- Job: cover the port opening in an aircraft's tail, over two servos, and complete its outer shape.
- Datum: the opening's front edge, on the boom's axis; x aft, z up.
- The recess is 88 mm long. It runs from z 72 on the fin's root, down round the fairing's side, and under it to 1 mm short of the middle plane.
- Outside, the fairing is 34 mm wide and reaches from about z +15 to −25. The fin rises from its top.
- A ledge in the fin lies behind the edges. It is 5 mm wide, but only 1 mm at the rear edge beside the boom's axis. Below z −10.5 it widens to a closed wall behind the whole panel. Ledge and wall leave 0.5 mm for a seal under this part.
- Servos fill the room behind; nothing may reach inward past the ledge.
- Load: air suction at 90 km/h, 383 Pa, about 4 N in all.
- Opened only for repairs, then used again. Rain.
- Yearly number: 60.

The surface curves from the fin's flank over the fairing's shoulder and under its belly, so flat sheet won't follow it. Sintering in nylon does, and gives the same surface and paint as the fin around it.

The wall is 0.8 mm on the fin and 1.1 mm on the fairing, in line with the skins beside it. With 4 N of suction spread over it, the panel needs no ribs, and its inside stays smooth and clear of the servos.

It has no screw holes. It lies on the ledge in a bed of peelable silicone, 0.5 mm thick, which holds it and keeps the rain out in one step. The recess is cut 0.1 mm over its nominal size at each edge. That alone is too little: sintered parts of this length vary by about 0.3 mm, so the panel could jam, and no blade would enter the seam to cut the silicone. So each edge of the panel is set back by 0.2 mm, which makes it 87.6 mm long and leaves a seam of 0.3 mm that lets in a razor blade. Where the ledge is only 1 mm wide, the panel still laps it by 0.8 mm. For a repair the silicone is cut, the panel is peeled off, and it goes back in a fresh bed.

The part in CadQuery (millimetres):

```python
"""Fin panel. Set in peelable silicone on its ledge, over the two tail servos.

x runs aft from the aircraft's nose, so the brief's datum, the opening's front edge, is at x 1257; y runs to starboard, and z up from the boom's axis.
"""

import math
import cadquery as cq

PLAY = 0.2  # printed clearance, a side
EDGE = 1
SKIN = 0.8
FAIRING = [(1140, 15, -15, 15, 14.5, 15, 14.5), (1170, 15.5, -19, 16.5, 15, 16.5, 15), (1210, 15.5, -24, 17, 15, 17, 13), (1300, 15, -25.5, 17, 15, 17, 11),
           (1380, 14, -25, 15, 13, 15, 10), (1410, 12, -23, 10.5, 9, 10.5, 8), (1426, 9, -21, 8, 6, 8, 6), (1440, 3, -18, 7.5, 5, 7.5, 5), (1448, -5, -14, 6, 3, 6, 3)]
FIN = [(2, 1152, 1432, 30), (12, 1171, 1422, 26), (22, 1182, 1415, 23), (38, 1190, 1412, 21), (68, 1203, 1409, 19.5), (261, 1286, 1393, 10)]  # height, leading edge, trailing edge, thickness
FAIRING_WALL, FIN_PANEL = 1.1, (1257, 1345, 72)


def eased(rows, count):
    """Rows at even steps, on curves that pass through the given ones and never overshoot them."""
    steps = [math.hypot(b[0] - a[0], max(abs(v - u) for u, v in zip(a[1:], b[1:]))) for a, b in zip(rows, rows[1:])]
    rates = [[(v - u) / h for u, v in zip(a, b)] for a, b, h in zip(rows, rows[1:], steps)]
    slopes = [rates[0], *([2 * p * q / (p + q) if p * q > 0 else 0 for p, q in zip(a, b)] for a, b in zip(rates, rates[1:])), rates[-1]]
    out = []
    for i in range(count):
        s, k = i * sum(steps) / (count - 1), 0
        while k < len(steps) - 1 and s > steps[k]:
            s, k = s - steps[k], k + 1
        t, h = s / steps[k], steps[k]
        out.append([(1 + 2 * t) * (1 - t) ** 2 * a + t * (1 - t) ** 2 * h * p + t * t * (3 - 2 * t) * b + t * t * (t - 1) * h * q for a, b, p, q in zip(rows[k], rows[k + 1], slopes[k], slopes[k + 1])])
    return out


def hull_section(x, top, low, upper, upper_r, lower, lower_r):
    """Four round corners, and the flats that join them."""
    a, b = cq.Vector(x, upper - upper_r, top - upper_r), cq.Vector(x, lower - lower_r, low + lower_r)
    lean = math.atan2(b.y - a.y, a.z - b.z) - math.asin((upper_r - lower_r) / (a - b).Length)

    def corner(centre, r, t0, t1):
        pull = 4 / 3 * math.tan((t1 - t0) / 4) * r
        p, q = (centre + cq.Vector(0, math.cos(t), math.sin(t)) * r for t in (t0, t1))
        return [p, p + cq.Vector(0, -math.sin(t0), math.cos(t0)) * pull, q - cq.Vector(0, -math.sin(t1), math.cos(t1)) * pull, q]

    right = [corner(a, upper_r, math.pi / 2, lean), corner(b, lower_r, lean, -math.pi / 2)]
    arcs = right + [[cq.Vector(p.x, -p.y, p.z) for p in arc[::-1]] for arc in right[::-1]]
    return cq.Wire.assembleEdges([e for k, arc in enumerate(arcs) for e in (cq.Edge.makeBezier(arc), cq.Edge.makeLine(arc[3], arcs[(k + 1) % 4][0]))])


def inset(row, wall, slopes):
    top, low, upper, lower = (wall * min(math.hypot(1, slopes[i]), 3.5) for i in (1, 2, 3, 5))
    x, z1, z0, w1, r1, w0, r0 = row
    return x, z1 - top, z0 + low, w1 - upper, max(r1 - upper, r1 / 4), w0 - lower, max(r0 - lower, r0 / 4)


def hull(rows, count, wall=0):
    """A smooth body along x; with a wall, the room inside it."""
    rows = eased(rows, count)
    near = [(rows[max(k - 1, 0)], rows[min(k + 1, count - 1)]) for k in range(count)]
    return cq.Solid.makeLoft([hull_section(*inset(row, wall, [(v - u) / (b[0] - a[0]) for u, v in zip(a, b)])) for row, (a, b) in zip(rows, near)])


def curve_inside(points, marks, wall):
    """The points of an outline that runs anticlockwise in x and y, moved in by wall."""
    if not wall:
        return points
    curve = cq.Edge.makeSpline(points, parameters=marks)
    tangents = [curve.tangentAt(m, mode="parameter") for m in marks]
    return [p + cq.Vector(-t.y, t.x, 0) * wall for p, t in zip(points, tangents)]


def streamline(z, nose, tail, thick, wall=0):
    """A symmetric four-digit NACA section along x, at height z."""
    marks = [k / 8 * (0.93 if wall else 1) for k in range(-8, 9)]
    half = lambda x: 5 * thick * (0.2969 * x ** 0.5 - 0.126 * x - 0.3516 * x ** 2 + 0.2843 * x ** 3 - 0.1036 * x ** 4) + EDGE / 2 * x
    points = curve_inside([cq.Vector(nose + (tail - nose) * u * u, -math.copysign(half(u * u), u), z) for u in marks], marks, wall)
    return cq.Wire.assembleEdges([cq.Edge.makeSpline(points, parameters=marks), cq.Edge.makeLine(points[-1], points[0])])


def fin_blade(wall=0):
    return cq.Solid.makeLoft([streamline(*row, wall) for row in eased(FIN, 22)])


def fairing(wall=0):
    return hull(FAIRING, 18, wall)


def panel_region(grown):
    x0, x1 = FIN_PANEL[0] - grown, FIN_PANEL[1] + grown
    return (
        cq.Workplane("XY", origin=(x0, -40, -40))
        .box(x1 - x0, 39 + grown, FIN_PANEL[2] + grown + 40, centered=False)
    )


def fin_shell():
    return (
        cq.Workplane(obj=fairing())
        .union(cq.Workplane(obj=fin_blade()))
        .cut(cq.Workplane(obj=fairing(FAIRING_WALL)))
        .cut(cq.Workplane(obj=fin_blade(SKIN)))
    )


panel = fin_shell().intersect(panel_region(-PLAY), clean=True)  # with the recess's own 0.1, a seam of 0.3 that a razor blade enters

result = panel
```
